Design the piece between a small motor and its two folding propeller blades. Four go in each drone, 400,000 a year.

Take the top of the motor's bell as z = 0 and its shaft as the centre. The shaft is 1.5 mm across and ends at z 1.1. Two metal posts, 2.8 mm across and 1.2 mm high, stand 5.2 mm either side of it. A shoulder screw seats on each post, with its head's underside at z 4.3. A blade root, 6.0 mm across and 3.0 mm thick, turns on each shoulder. The screws and posts carry the blades' pull.

The piece gives the roots a smooth face to turn on and stays put when the screws are out. It also stops a blade that swings back, at about 120° from straight out. Rotors reach 10,000 rpm, so it must be light and balanced.

The posts leave little for this part to carry, so it can be a plain plate 1.1 mm thick, 0.1 mm lower than the posts. The screws therefore seat on metal and never squeeze the plastic. With a 3.0 mm root on top, 0.2 mm of end play remains and the blades swing freely.

The outline is a slot shape 16 x 5.6 mm, the same on both sides of the shaft, which keeps it balanced. The post holes are 2.9 mm and leave 1.35 mm of wall. The 1.48 mm bore presses on the shaft and holds the hub while blades are changed.

A collar 3.8 mm across rises 1.5 mm between the blade roots, 0.3 mm clear of each. A blade that swings back meets it at about 120°. Glass-filled nylon keeps the press fit and wears well under the roots. The flat back lets the mould part there.

CAD program (build123d, mm):

```python
"""Propeller hub."""

import math
from build123d import *

ADD = Mode.ADD
CUT = Mode.SUBTRACT
SHAFT_D = 1.5
BLADE_PIVOT_R = 5.2
PROP_HUB_T = 1.1
BLADE_ROOT_D = 6.0
BELL_POST = (2.8, 1.2)  # two tapped posts of the bell stand through the hub: the screws' shoulders seat on metal
HUB_BORE = SHAFT_D - 0.02  # the hub is pressed on the shaft


def corners(outline):
    return zip([outline[-1], *outline[:-1]], outline, [*outline[1:], outline[0]])


def sketch(outline, z=0, on=Plane.XY):
    """A face from corner points (x, y, radius)."""
    bends = []
    for a, b, c in corners(outline):
        at = Vector(b[0], b[1], z)
        u, v = (Vector(a[0], a[1], z) - at).normalized(), (Vector(c[0], c[1], z) - at).normalized()
        reach = (b[2] if len(b) > 2 else 0) / math.tan(math.radians(u.get_angle(v) / 2))
        bends.append((at + u * reach, at + v * reach, -u if reach > 1e-6 else None))
    edges = []
    for _, (start, end, way), following in corners(bends):
        edges += [Edge.make_tangent_arc(start, way, end)] if way else []
        edges.append(Edge.make_line(end, following[0]))
    return on * Face(Wire(edges))


def turned(profile, x=0, y=0, mode=ADD, on=Plane.XY):
    """A profile (radius, z) revolved about an upright through x, y."""
    place = Plane(on.from_local_coords((x, y, 0)), x_dir=on.x_dir, z_dir=on.z_dir)
    return revolve(place * sketch(profile, on=Plane.XZ), Axis(place.origin, place.z_dir), mode=mode)


with BuildPart() as hub:
    with BuildSketch():
        SlotCenterToCenter(2 * BLADE_PIVOT_R, BLADE_ROOT_D - 0.4)
        Circle(HUB_BORE / 2, mode=CUT)
        with PolarLocations(BLADE_PIVOT_R, 2):
            Circle(BELL_POST[0] / 2 + 0.05, mode=CUT)
    extrude(amount=PROP_HUB_T)
    turned([(HUB_BORE / 2, PROP_HUB_T), (1.9, PROP_HUB_T), (1.8, PROP_HUB_T + 1.5), (HUB_BORE / 2, PROP_HUB_T + 1.5)])

result = hub.part
```
